A 12 mm piston rod leaves an air cylinder through this piece, which closes the front of the bore, guides the rod and carries the end stop. Depths are from the tube's front face.

1. Tube: 26 mm seat to 4.2 mm deep, then a cone of 30 degrees per side to the 25 mm bore. A retaining ring's inner side lies at 2.5 mm.
2. Air enters through a 2 mm hole centred at 10 mm and must reach the piston, whose face stops at 19 mm. Around the hole, from 7.7 to 13.7 mm, the bore widens to as much as 26.4 mm.
3. It holds a bronze bush 12 x 16 x 8 mm, a rod seal 12 x 16 x 2.8 mm and an O-ring 22.5 x 1.5 mm.
4. It also holds a urethane stop ring, 19 mm across and 3 mm thick, with a 20 mm lip 1.2 mm thick at its back.
5. Loads: 491 N outward, 98 N sideways at the bush.
6. 5,000 are needed a year.

Rod, bush, seal and bore must share one axis. The collar is therefore turned from 6061-T6 bar, with its outside, bush seat and grooves cut in one chucking, and then anodised.

The stop ring's back must lie 3 mm before the piston's end position, at 16 mm. With a recess 2 mm deep the collar becomes 15.5 mm long. An undercut of 20 mm behind the 19 mm mouth holds the ring's lip.

Outside, a 25.9 mm flange and a cone locate the collar in its seat, with 0.15 mm of axial play so that the retaining ring always enters its groove. The O-ring groove, 22.6 mm at its root, gives 20% squeeze. From 6 mm behind the collar's outer face the outside drops to 23 mm, which opens a path for the air.

The rod hole is 12.3 mm, so the bush carries the rod and the aluminium stays clear.

The part in FreeCAD (millimetres):

```python
"""Collar, drawn about X: x = 0 is its outer face, 2.5 mm behind the tube's front face, and x grows into the tube."""

import FreeCAD as App
import Part
from FreeCAD import Vector
from math import radians, tan

BORE = 25
ROD_D = 12
LEAD = 0.3  # lead-in chamfer of seats, bores and spigots
BREAK = 0.2  # broken edge
TAPER = 30  # degrees of the cones that seals slide over
SEAT_D = 26
SEAT_L = 4.2
RING_MARGIN = 1.2
RING_GROOVE_W = 1.3
CAP_X = RING_MARGIN + RING_GROOVE_W  # outer face of the collar, from the tube's front face
CAP_D, CAP_SPIGOT_D, CAP_L, CAP_RELIEF_D = SEAT_D - 0.1, BORE - 0.08, 6, 23
CAP_PLAY = 0.15  # behind the stop cone, so that the ring enters its groove at every tolerance
GASKET_X, GASKET_GROOVE_W, GASKET_GROOVE_D = 3.2, 1.9, 22.6  # squeezes the O-ring by 20%
COLLAR_HOLE_D = ROD_D + 0.3
ROD_SEAL_X = 1.3
ROD_SEAL_D = 16
SEAL_GROOVE_W = 3.2
BUSH_X, BUSH_D, BUSH_L = 5.5, 16, 8  # H7 seat for an ISO 2795 sintered bush, whose bore is 12 H7 once it is in
BUMPER_SINK = 2
BUMPER_LIP_T = 1.2
BUMPER_LIP = 0.5
FRONT_BUMPER_D = 19
COLLAR_RECESS_X = BUSH_X + BUSH_L
COLLAR_L = COLLAR_RECESS_X + BUMPER_SINK


def run(d0, d1, angle=TAPER):
    """Length of a cone between two diameters."""
    return abs(d1 - d0) / 2 / tan(radians(angle))


def cap_outside(length):
    """Flange, stop cone, gasket land, and a relieved end that lets the port's air in."""
    cone_x = SEAT_L - CAP_X - CAP_PLAY
    return [(0, CAP_D - 2 * BREAK), (BREAK, CAP_D), (cone_x + run(SEAT_D, CAP_D), CAP_D), (cone_x + run(SEAT_D, CAP_SPIGOT_D), CAP_SPIGOT_D),
            (CAP_L - LEAD, CAP_SPIGOT_D), (CAP_L, CAP_SPIGOT_D - 2 * LEAD), (CAP_L, CAP_RELIEF_D),
            (length - BREAK, CAP_RELIEF_D), (length, CAP_RELIEF_D - 2 * BREAK)]


COLLAR_INSIDE = [(0, COLLAR_HOLE_D), (BUSH_X, COLLAR_HOLE_D), (BUSH_X, BUSH_D), (COLLAR_RECESS_X - LEAD, BUSH_D), (COLLAR_RECESS_X, BUSH_D + 2 * LEAD),
                 (COLLAR_RECESS_X, FRONT_BUMPER_D), (COLLAR_L - LEAD, FRONT_BUMPER_D), (COLLAR_L, FRONT_BUMPER_D + 2 * LEAD)]


def half_section(outside, inside=None):
    """Half the section of a round piece, between two runs of (x, diameter); solid if there is no inside."""
    inside = inside or [(outside[0][0], 0), (outside[-1][0], 0)]
    points = [Vector(x, d / 2, 0) for x, d in outside + inside[::-1]]
    return Part.Face(Part.makePolygon(points + points[:1]))


def band(x, width, d0, d1):
    """Half the section of a groove or a plain ring."""
    return half_section([(x, d1), (x + width, d1)], [(x, d0), (x + width, d0)])


def turned(section):
    """Round piece from half its section, about X."""
    return section.revolve(Vector(0, 0, 0), Vector(1, 0, 0), 360)


collar = turned(half_section(cap_outside(COLLAR_L), COLLAR_INSIDE))
collar = collar.cut(turned(band(GASKET_X, GASKET_GROOVE_W, GASKET_GROOVE_D, SEAT_D)))
collar = collar.cut(turned(band(ROD_SEAL_X, SEAL_GROOVE_W, ROD_D, ROD_SEAL_D)))
collar = collar.cut(turned(band(COLLAR_RECESS_X, BUMPER_LIP_T, BUSH_D, FRONT_BUMPER_D + 2 * BUMPER_LIP)))

result = collar.removeSplitter()
Part.show(result)
```
